Below a microscope's objective, light drops into an upright bore in the stand. Your part holds a lens and a mirror in line there. It goes in from above with its glass fitted, is turned once to aim the beam, and is then locked.

All heights are from the level face round the bore. The bore is 32 mm wide and 10 deep, with free space below. An M4 set screw comes in from the side at −5.5. The lens is 25.9 mm across and 4 thick at its edge; its flat face lies at −4 and its dome rises to +1.6. The mirror, 28 mm across and 4 thick, has the middle of its front at −105. It leans 22.5° from level, to send the light forward and up at 45°. Keep 20 mm clear for the beam.

The nosepiece comes down to +2. Culture medium can be spilled on the face. Quantity: 1,000 a year.

Lens and mirror must stay in line while the beam is aimed, so both sit on one tube. It is turned from 6061-T6 bar and anodised dark against stray light and spills. At 31.95 mm it turns freely in the 32 mm bore, and a 38 mm flange on the stand's face sets height and squareness.

The flange is 1.8 mm thick. The lens's dome reaches 1.6 mm, so the rim protects it and holds back a shallow puddle. The nosepiece still clears the rim by 0.2 mm.

The lower end is milled off at 22.5°, and the mirror's front is bonded straight against it. The mirror's back edge reaches 14.6 mm from the axis, so it passes down the bore with the tube. A window 20 mm wide in the front wall lets the beam out.

The bore is 22 mm and opens to 26 for the lens. The set screw presses just below that seat, where the wall is 5 mm thick, and so does not squeeze the glass.

The part in CadQuery (millimetres):

```python
"""Mirror tube. z = 0 lies 162 mm below the face round the bore, which is at PEDESTAL; the front is toward -y."""

import cadquery as cq

PEDESTAL = 162
SILL = 2
MIRROR_Z = 57
TUBE_LENS = 158

start = MIRROR_Z - 7
top = PEDESTAL + SILL - 0.2
edge = 0.3

# A turned body, with its outside corners broken
mirror_blank = (
    cq.Workplane("XZ")
    .polyline([
        (22 / 2, start),
        (31.95 / 2, start),
        (31.95 / 2, PEDESTAL),
        (38 / 2 - edge, PEDESTAL),
        (38 / 2, PEDESTAL + edge),
        (38 / 2, top - edge),
        (38 / 2 - edge, top),
        (26 / 2 + edge, top),
        (26 / 2, top - edge),
        (26 / 2, TUBE_LENS),
        (22 / 2 + edge, TUBE_LENS),
        (22 / 2, TUBE_LENS - edge),
    ])
    .close()
    .revolve(360, (0, 0), (0, 1))
)

mirror = (
    cq.Workplane("XY", origin=(0, 0, MIRROR_Z))
    .transformed(rotate=(22.5, 0, 0))
    .rect(60, 60)
    .extrude(-30)
)

window = (
    cq.Workplane("XZ", origin=(0, 0, MIRROR_Z))
    .rect(20, 66)
    .extrude(20)
    .edges("|Y")
    .fillet(6.5)
)

result = mirror_blank.cut(mirror).cut(window)
```
